A hand-cranked worm tilts the table of a welding positioner through a toothed part on the cradle's end plate. The worm is single-start, right hand, module 2, 34 mm pitch diameter and 38 mm outside; its axis passes 77 mm from the tilt axis and 15 mm out from the end plate's face. The ratio is 60 to 1. Seen from the cradle, the worm's mesh point travels from 22 degrees on one side of straight down to 70 degrees on the other. A pivot flange 60 mm across stands on the same face, round the tilt axis. From that axis, the end plate offers M8 threads 34 mm to either side and 27 mm down, and 5 mm pin holes 44 mm to either side and 11 mm down. The teeth hold 667 N in use and may see 3.5 kN when someone cranks against a stop. The mesh is open and greased. Build 400 a year.

Only 92 degrees of mesh are used, so less than half a wheel is enough, and one turned ring gives two. The cut lies 3 mm below the axis. At the 70 degree end, 17 degrees of teeth remain beyond the mesh point, nearly three teeth.

Ductile iron runs well against a steel worm and takes shocks better than grey iron. Sixty teeth of module 2 give a 120 mm pitch circle. The 25 mm toothed rim stands on a 2.5 mm pad, which centres it on the worm. A shallow throat follows the worm's round, so the teeth touch along lines.

The 61 mm bore clears the pivot flange by 0.5 mm all round. The M8 heads sit in 10 mm deep counterbores. Two 5 mm pins take the shear: at the sector's end 3.5 kN puts about 4.2 kN on one pin. Their holes are 13 mm deep and blind.

The model, in build123d:

```python
"""Worm sector. Half a worm wheel. Its throated teeth touch the worm along lines: 310 MPa on one tooth at 40 N m. The mesh runs in open-gear grease. Z is the tilt axis, z = 0 is the end plate's face, and -Y is down."""

import math
from build123d import *

CLEAR = {3: 3.4, 4: 4.5, 5: 5.5, 6: 6.6, 8: 9}
SINK = {5: (10, 5.5), 6: (11, 6.5), 8: (14, 10)}  # counterbores: diameter, depth
CRADLE_RIGHT = 108
NOTCH_Z = -3  # height of the cut, from the tilt axis
END_SCREW_Z, STOP_SCREW_Y, SECTOR_SCREW_Y = -27, 58, 34
PIN_D = 5
PIN_SEAT = 13
PIN_AT = (44, -11)
MODULE, SECTOR_TEETH, WORM_PD, PRESSURE = 2, 60, 34, 20
LEAD = math.pi * MODULE
WORM_X = 123
WORM_DROP = (MODULE * SECTOR_TEETH + WORM_PD) / 2
SECTOR_W, THROAT_W, SECTOR_PAD_D, SECTOR_BORE, SECTOR_LASH = 25, 12, 104, 61, 0.1
SECTOR_PAD = WORM_X - SECTOR_W / 2 - CRADLE_RIGHT
UP = (Align.CENTER, Align.CENTER, Align.MIN)


def polar(r, angle):
    return r * math.cos(math.radians(angle)), r * math.sin(math.radians(angle))


def half_section(points):
    """The section of a turned piece from (diameter, z) corners; a third number is a chamfer."""
    with BuildSketch(Plane.XZ, mode=Mode.PRIVATE) as section:
        with BuildLine():
            Polyline(*[(d / 2, z) for d, z in chamfered(points)], close=True)
        make_face()
    return section.sketch


def chamfered(points):
    """The same corners with their chamfers worked out."""
    out = []
    for k, (d, z, *size) in enumerate(points):
        for near in (points[k - 1], points[(k + 1) % len(points)]) if size else ():
            part = size[0] / math.hypot((near[0] - d) / 2, near[1] - z)
            out.append((d + (near[0] - d) * part, z + (near[1] - z) * part))
        out += [] if size else [(d, z)]
    return out


SECTOR_HOLES, STOP_HOLES, PIN_HOLES = [[(k * y, z) for k in (-1, 1)] for y, z in ((SECTOR_SCREW_Y, END_SCREW_Z), (STOP_SCREW_Y, END_SCREW_Z), PIN_AT)]
SECTOR_D, SECTOR_T, SECTOR_MIDDLE = MODULE * (SECTOR_TEETH + 2.5), SECTOR_PAD + SECTOR_W, SECTOR_PAD + SECTOR_W / 2
SECTOR_SECTION = [(SECTOR_BORE, 0), (SECTOR_PAD_D, 0), (SECTOR_PAD_D, SECTOR_PAD), (SECTOR_D, SECTOR_PAD), (SECTOR_D, SECTOR_T), (SECTOR_BORE, SECTOR_T)]
HOB_R, THROAT_R = WORM_PD / 2 + 1.25 * MODULE, WORM_PD / 2 - 1.05 * MODULE


def throat_rise(off):
    """How far the hob's arc has risen at this distance from the wheel's middle."""
    return HOB_R - math.sqrt(HOB_R**2 - min(abs(off), THROAT_W / 2)**2)


def tooth_space(off):
    """The gap between two involute teeth, in the section that lies this far off the wheel's middle."""
    pitch, slope, rise = MODULE * SECTOR_TEETH / 2, math.radians(PRESSURE), throat_rise(off)
    root, tip = pitch - 1.25 * MODULE + rise, SECTOR_D / 2 + 0.5
    roll = lambda r: math.tan(a := math.acos(pitch * math.cos(slope) / r)) - a
    half = lambda r: math.degrees((LEAD / 2 + SECTOR_LASH - 2 * rise * math.tan(slope)) / (2 * pitch) + roll(r) - roll(pitch))
    with BuildLine(mode=Mode.PRIVATE) as space:
        left, right = [ThreePointArc(*[polar(r, side * half(r)) for r in (root, (root + tip) / 2, tip)]) for side in (-1, 1)]
        Line(left @ 0, right @ 0)
        Line(left @ 1, right @ 1)
    return Pos(Z=SECTOR_MIDDLE + off) * Rot(Z=math.degrees(off * MODULE / WORM_PD / pitch)) * space.wire()


throat = [tooth_space(k * THROAT_W / 4) for k in range(-2, 3)]
space = Solid.make_loft(throat) + [Solid.make_loft([end, tooth_space(k * (SECTOR_W / 2 + 0.1))]) for k, end in ((-1, throat[0]), (1, throat[-1]))]
with BuildPart() as sector:
    revolve(half_section(SECTOR_SECTION), Axis.Z)
    with Locations((0, 0, SECTOR_MIDDLE)):
        Torus(WORM_DROP, THROAT_R, mode=Mode.SUBTRACT)
    split(bisect_by=Plane.XZ.offset(-NOTCH_Z))
    add([Rot(Z=(0.5 - k) * 360 / SECTOR_TEETH) * space for k in range(1, SECTOR_TEETH // 2 + 1)], mode=Mode.SUBTRACT)
    with Locations([(*at, SECTOR_T) for at in SECTOR_HOLES]):
        CounterBoreHole(CLEAR[8] / 2, SINK[8][0] / 2, SINK[8][1])
    with Locations(PIN_HOLES):
        Cylinder(PIN_D / 2, PIN_SEAT, align=UP, mode=Mode.SUBTRACT)

result = sector.part
```
